A 30 mm torch cable runs through the turning tool flange of a welding robot. It twists up to 205° each way, at up to 630°/s, and must not rub on steel edges.

Datum: rear end of a fixed steel tube in the wrist; distances run forward.
- The tube has a 38 mm bore and ends at 17.5 mm.
- From 11 to 36 mm a turning gear surrounds the passage, bore 41 mm from 18 mm on. From 36 mm on it is the tool flange, bore 40 mm.
- A turning disc begins at 55.5 mm.
- Behind the datum there is room 52 mm across and 10 mm long. The cable enters there at changing angles as the wrist bends.
- The part is fitted from behind, without tools, while the gear lid beyond that room is off, and replaced when worn.

Four hundred a year are needed.

Acetal slides well on a cable jacket and is springy enough to snap in, so one piece turned from tube lines the whole passage.

The body is 37.6 mm outside, 0.4 mm loose in the steel tube so that it can swell. Its 34 mm bore leaves 2 mm round the cable and a wall of 1.8 mm. Behind the tube sits a 48 mm flange, 8 mm long. Just past the tube's front end a barb rises to 39.2 mm, with a 30° ramp to lead it through the bore. Flange and barb hold the guide with 0.15 mm of end play, and the barb still clears the turning gear's 41 mm bore.

The mouth opens in two cones, from 34 to 37 and then to 45 mm, because the cable arrives at an angle. The front end stops at 53 mm, 2.5 mm short of the turning disc.

The barb stands on three tongues, so that the guide can be fitted by hand. An unbroken ring would have to shrink by 1.2 mm, about 3%, to pass the 38 mm bore, and that takes kilonewtons. U-shaped slots 2 mm wide free the tongues in the wall, each 10 mm wide and running from 3.5 to 19.5 mm, and the barb is milled off between them. The program leaves the slots' inner edges sharp: they must be rounded off by hand after milling, because the cable twists across them. Each tongue gives its 0.6 mm under about 10 N, and a push of about 30 N seats the guide. A worn one comes out once its tongues are cut off from inside.

CAD program (FreeCAD, mm):

```python
"""J6 cable guide. z runs forward from the wrist centre; the rear end of the steel tube, the brief's datum, lies at z = 41."""

import math
import FreeCAD as App
import Part
from FreeCAD import Vector

FLANGE_X = 100  # wrist centre to the tool flange
BREAK = 0.5  # chamfer of turned edges
ORIGIN, Z_AXIS = Vector(0, 0, 0), Vector(0, 0, 1)


def revolved(profile, start, angle):
    """A round body from its half section: corners (radius, level), swept through angle from start."""
    points = [Vector(radius, 0, level) for radius, level in profile]
    half = Part.Face(Part.makePolygon(points + points[:1]))
    return half.rotated(ORIGIN, Z_AXIS, start).revolve(ORIGIN, Z_AXIS, angle)


RING_TOP = 42
J6_GEAR_START = 52
CABLE_BORE = 40  # for the torch cable

BARB, BARB_PLAY, GUIDE_PLAY = 0.6, 0.15, 0.4  # on the cable guides, which are free to swell in their tubes; the barb's ramp is 30 degrees
# An unbroken barb would have to shrink by 3 % to pass the tube, so it stands on three tongues, which U-shaped slots free in the wall
TONGUE, TONGUE_WIDTH, TONGUE_ANGLES, SLOT = (3.5, 19.5), 10, (0, 120, 240), 2  # root and tip are counted from the tube's rear end


def cable_guide(tube_start, tube_hole, start, flange, mouth, bore, end):
    """It lines a seal tube, which it holds between its flange and the barb on its tongues."""
    rim, wall, inner = flange / 2, (tube_hole - GUIDE_PLAY) / 2, bore / 2
    nose = wall - 0.8
    tip_break = min(BREAK, (nose - inner) / 3)
    taper = Vector(nose - wall, 0, 4).normalize() * tip_break
    profile = [
        (rim - BREAK, start), (rim, start + BREAK),
        (rim, tube_start - BREAK), (rim - BREAK, tube_start),
        (wall, tube_start), (wall, end - 4),
        (nose - taper.x, end - taper.z), (nose - tip_break, end),
        (inner + tip_break, end), (inner, end - tip_break),
        *mouth,
    ]
    return revolved(profile, 180, 360)


def tongue_barb(hole, tube_end):
    """The barb of the tongue at +x. Its ramp runs on into the wall, and the slot trims its sides."""
    crest, foot, barb = hole / 2 + BARB, (hole - GUIDE_PLAY) / 2 - 1, tube_end + BARB_PLAY
    half_angle = math.degrees(math.asin((TONGUE_WIDTH + SLOT) / 2 / crest))
    ramp_end = barb + (crest - foot) / math.tan(math.radians(30))
    return revolved([(foot, barb), (crest, barb), (foot, ramp_end)], -half_angle, 2 * half_angle)


def tongue_slot(tube_start):
    """The U-shaped slot round the tongue at +x. Its inner edges are sharp here, and must be rounded off by hand after milling, where the cable twists across them."""
    root, tip = (tube_start + level for level in TONGUE)
    y, r = TONGUE_WIDTH / 2, SLOT / 2
    s = r * math.sqrt(0.5)

    def line(*points):
        return Part.LineSegment(*(Vector(10, *p) for p in points)).toShape()

    def arc(*points):
        return Part.Arc(*(Vector(10, *p) for p in points)).toShape()

    outline = Part.Wire([
        arc((y, root + r), (y + r, root), (y + 2 * r, root + r)),
        line((y + 2 * r, root + r), (y + 2 * r, tip + r)),
        arc((y + 2 * r, tip + r), (y + r + s, tip + r + s), (y + r, tip + 2 * r)),
        line((y + r, tip + 2 * r), (-y - r, tip + 2 * r)),
        arc((-y - r, tip + 2 * r), (-y - r - s, tip + r + s), (-y - 2 * r, tip + r)),
        line((-y - 2 * r, tip + r), (-y - 2 * r, root + r)),
        arc((-y - 2 * r, root + r), (-y - r, root), (-y, root + r)),
        line((-y, root + r), (-y, tip - r)),
        arc((-y, tip - r), (r - y - s, tip - r + s), (r - y, tip)),
        line((r - y, tip), (y - r, tip)),
        arc((y - r, tip), (y - r + s, tip - r + s), (y, tip - r)),
        line((y, tip - r), (y, root + r)),
    ])
    return Part.Face(outline).extrude(Vector(15, 0, 0))


J6_INNER_SEAL = (42, 52, 7)
J6_GUIDE_X, J6_GUIDE_BORE = RING_TOP - 9, CABLE_BORE - 6
J6_TUBE_START, J6_TUBE_HOLE, J6_TUBE_END = RING_TOP - 1, J6_INNER_SEAL[0] - 4, J6_GEAR_START + 6.5
J6_MOUTH = [
    (J6_GUIDE_BORE / 2, RING_TOP - 1),
    ((CABLE_BORE - 3) / 2, J6_GUIDE_X + 3.5),
    ((CABLE_BORE + 5) / 2, J6_GUIDE_X),
]

guide = cable_guide(J6_TUBE_START, J6_TUBE_HOLE, J6_GUIDE_X, CABLE_BORE + 8, J6_MOUTH, J6_GUIDE_BORE, FLANGE_X - 6)
barb = tongue_barb(J6_TUBE_HOLE, J6_TUBE_END)
slot = tongue_slot(J6_TUBE_START)

part = guide.multiFuse([barb.rotated(ORIGIN, Z_AXIS, angle) for angle in TONGUE_ANGLES]).removeSplitter()
for angle in TONGUE_ANGLES:
    part = part.cut(slot.rotated(ORIGIN, Z_AXIS, angle))

result = part
Part.show(result)
```
